The rear door of a truck's motor bay is a 3 mm steel sheet that stands on the upper edge of the body skin, also 3 mm. Inner faces are flush. Hooks on the door already stop its foot from moving inward. I need the piece that stops it from moving outward, two to a door, 240 a year.

Take the skin's upper edge as zero. The door's own edge is 4 mm above it. The door is fitted by hand from outside: it is offered up, then lowered at most 8 mm, because a panel sits above it. The fitter can't see the inside, so the piece has to find its way behind the skin. Behind both sheets there is 35 mm of free room.

Someone may pull at the foot of the door with 200 N on one piece. It is painted with the door.

With only 8 mm of drop, the tongue may reach 7 mm below the skin's edge and still lift clear.

It is a strip of 3 mm DC01, 26 mm wide, laser cut and bent once. The straight part runs from 36 down to 8 mm above the skin's edge and is welded flat to the inside of the door. From there it leans inward by 20°. Where it passes the edge it stands about 3 mm behind the skin, and at its tip more than 5, so a door lowered blind slides into place. The price is those 3 mm of play at the foot, which a cover door can bear.

A pull of 200 N bears on the skin's edge, 8 mm below the bend: 1,600 N mm / 39 mm³ = 41 MPa. The inside bend radius equals the sheet, 3 mm.

The model, in build123d:

```python
"""Door tongue. Welded inside the door, it reaches down behind the body skin (the wrap), which the door's hooks hold from outside.
y points up from the floor, so the skin's upper edge lies at y = 462 (WRAP_LOW); z points out of the truck, from the inner faces of both sheets"""

import math
from build123d import *

COVER_T = 3
WRAP_LOW = 462
TONGUE_DEPTH = 7
TONGUE_ANGLE = 20


def path(corners, closed=False):
    """Lines and arcs through corners (x, y) or (x, y, radius)."""
    points, runs = [Vector(c[0], c[1]) for c in corners], []
    for k, (corner, p) in enumerate(zip(corners, points)):
        if len(corner) < 3 or not corner[2]:
            runs.append((p, None, p))
            continue
        a, b = (points[k - 1] - p).normalized(), (points[(k + 1) % len(points)] - p).normalized()
        half, r = math.radians(a.get_angle(b)) / 2, corner[2]
        runs.append((p + a * (r / math.tan(half)), p + (a + b).normalized() * (r / math.sin(half) - r), p + b * (r / math.tan(half))))
    edges = []
    for (start, middle, end), after in zip(runs, runs[1:] + (runs[:1] if closed else [])):
        if middle is not None:
            edges.append(Edge.make_three_point_arc(start, middle, end))
        if (after[0] - end).length > 1e-6:
            edges.append(Edge.make_line(end, after[0]))
    return edges


def upward(edges):
    face = Face(Wire(edges))
    return face if face.normal_at().Z > 0 else -face


def outline(corners, *windows):
    """A face from its corners, less its windows."""
    face = upward(path(corners, True))
    return face.cut(*(upward(path(w, True)) for w in windows)).faces()[0] if windows else face


def folded(line, t, r):
    """The section of a folded sheet: line is one of its faces, the metal lies to the left, r is the inside radius."""
    points, near, far = [Vector(p) for p in line], [], []
    ways = [(b - a).normalized() for a, b in zip(points, points[1:])]
    for p, a, b in zip(points, ways[:1] + ways, ways + ways[-1:]):
        turn, q = a.cross(b).Z, p + Vector(-a.Y - b.Y, a.X + b.X) * (t / (1 + a.dot(b)))
        radii = (0, 0) if abs(turn) < 1e-9 else (r + t, r) if turn > 0 else (r, r + t)
        near.append((p.X, p.Y, radii[0]))
        far.append((q.X, q.Y, radii[1]))
    return outline(near + far[::-1])


knee = WRAP_LOW + 8
lead = (knee - WRAP_LOW + TONGUE_DEPTH) * math.tan(math.radians(TONGUE_ANGLE))
with BuildPart() as p:
    extrude(Plane.YZ * folded([(WRAP_LOW + 36, 0), (knee, 0), (WRAP_LOW - TONGUE_DEPTH, -lead)], COVER_T, COVER_T), amount=13, both=True)

result = p.part
```
